Design the sheet for a servomotor's stator: a 160 mm stack, 2,000 stacks a year, and the price matters.

A ten-pole rotor, 74.4 mm across, turns inside with 0.8 mm of air all round, at up to 250 Hz. Twelve coils sit each on its own tooth. A coil has 33 turns of 1.5 mm wire and is wound before the ring is closed. A 0.5 mm liner lies between coil and iron, and neighbouring coils stay 1.2 mm apart.

The stack sits in an aluminium housing with a 130 H7 bore and a 4 mm wall. It must hold 148 N m there by its fit alone after 80 K of warming. On each end, twelve plastic pieces locate with 2.8 mm pegs on a 60 mm radius, one on each tooth's centre line. The closed ring needs somewhere to be welded without the bead standing proud.

With 2,000 stacks a year a progressive die is clearly right. I take 0.5 mm M400-50A: thinner sheet would lose less at 250 Hz but means more strokes and more money.

The bore is 76 mm and the outside 130.2 mm. That 0.2 mm of interference leaves about 0.04 mm when the bore is at its largest and the aluminium has outgrown the steel.

The teeth are 12 mm wide and parallel, so a coil can be wound straight onto each one. The slots give each coil side about 91 mm² for 58 mm² of copper. Their mouths are 3 mm wide and their corners have 0.5 mm radii. Behind each slot the yoke keeps 5.5 mm under the weld groove, nearly half a tooth, which is the share of flux it carries.

Lanced joints behind the slots let the stack break into twelve teeth. The weld comes only after winding, so without interlocks a broken-out tooth would fall into 320 loose sheets. Each tooth therefore has two round ones on its centre line, at radii of 44 and 54 mm, 2 mm across and pressed 0.3 mm deep. In the first sheet of each stack they are pierced right through, so that it doesn't lock to the stack before; the model shows the other 319. Grooves of 1 mm radius take the weld below the outside. Peg holes are 3 mm.

The model, in CadQuery:

```python
"""Stator lamination."""

import math
import cadquery as cq

SPIGOT_BORE = 130
SHEET = 0.5
TEETH, STATOR_BORE = 12, 76
STATOR_FIT = 0.2  # shrunk into an H7 bore at 130 C; it stays tight when the motor is hot
TOOTH_PITCH = 360 / TEETH
TOOTH_ANGLES = [TOOTH_PITCH * (k + 0.5) for k in range(TEETH)]
TOOTH_W, SHOE_X, YOKE_X, SLOT_MOUTH, SLOT_R = 12, 39.5, 56.5, 3, 0.5
PEG_R, PEG_HOLE, WELD_GROOVE = 60, 3, 2
INTERLOCK_RADII, INTERLOCK_D, INTERLOCK_DEPTH = (44, 54), 2, 0.3  # they hold a tooth's sheets together for winding


def polar(radius, angle):
    return radius * math.cos(math.radians(angle)), radius * math.sin(math.radians(angle))


def slot_corners():
    """The slot that lies on the x axis, from inside the bore round to inside the bore."""
    c, s = polar(1, TOOTH_PITCH / 2)
    beside = lambda x, y: (x * c + y * s, x * s - y * c)  # from the neighbouring tooth's own frame
    mouth = (SHOE_X - SLOT_MOUTH / 2 * s) / c
    half = [(STATOR_BORE / 2 - 2, SLOT_MOUTH / 2), (mouth, SLOT_MOUTH / 2), beside(SHOE_X, TOOTH_W / 2), beside(YOKE_X, TOOTH_W / 2)]
    return [*half, (YOKE_X / c, 0), *[(x, -y) for x, y in reversed(half)]]


# Only the corners wider than the slot mouth are rounded
slot = (
    cq.Workplane("XY")
    .polyline(slot_corners())
    .close()
    .extrude(SHEET)
    .edges("|Z")
    .filter(lambda e: abs(e.Center().y) > SLOT_MOUTH / 2 + 0.1)
    .fillet(SLOT_R)
)

# Twelve tooth segments: behind each slot a tongue is lanced and pushed back, and two thin webs hold them together until the stack is broken apart for winding.
# The wound teeth are joined again and welded at the grooves. The cuts stay shut, so a layer is drawn as one ring
lamination = (
    cq.Workplane("XY")
    .circle((SPIGOT_BORE + STATOR_FIT) / 2)
    .circle(STATOR_BORE / 2)
    .extrude(SHEET)
)
for k in range(TEETH):
    lamination = lamination.cut(slot.rotate((0, 0, 0), (0, 0, 1), k * TOOTH_PITCH))
lamination = (
    lamination
    .polarArray(SPIGOT_BORE / 2, 0, 360, TEETH)
    .circle(WELD_GROOVE / 2)
    .cutThruAll()
    .polarArray(PEG_R, TOOTH_ANGLES[0], 360, TEETH)
    .circle(PEG_HOLE / 2)
    .cutThruAll()
)

# Each interlock stands out below and is hollow above; the first sheet of a stack is pierced there instead
interlocks = cq.Workplane("XY")
for radius in INTERLOCK_RADII:
    interlocks = interlocks.polarArray(radius, TOOTH_ANGLES[0], 360, TEETH).circle(INTERLOCK_D / 2)
interlocks = interlocks.extrude(-INTERLOCK_DEPTH)
lamination = lamination.union(interlocks).cut(interlocks.translate((0, 0, SHEET)))

result = lamination
```
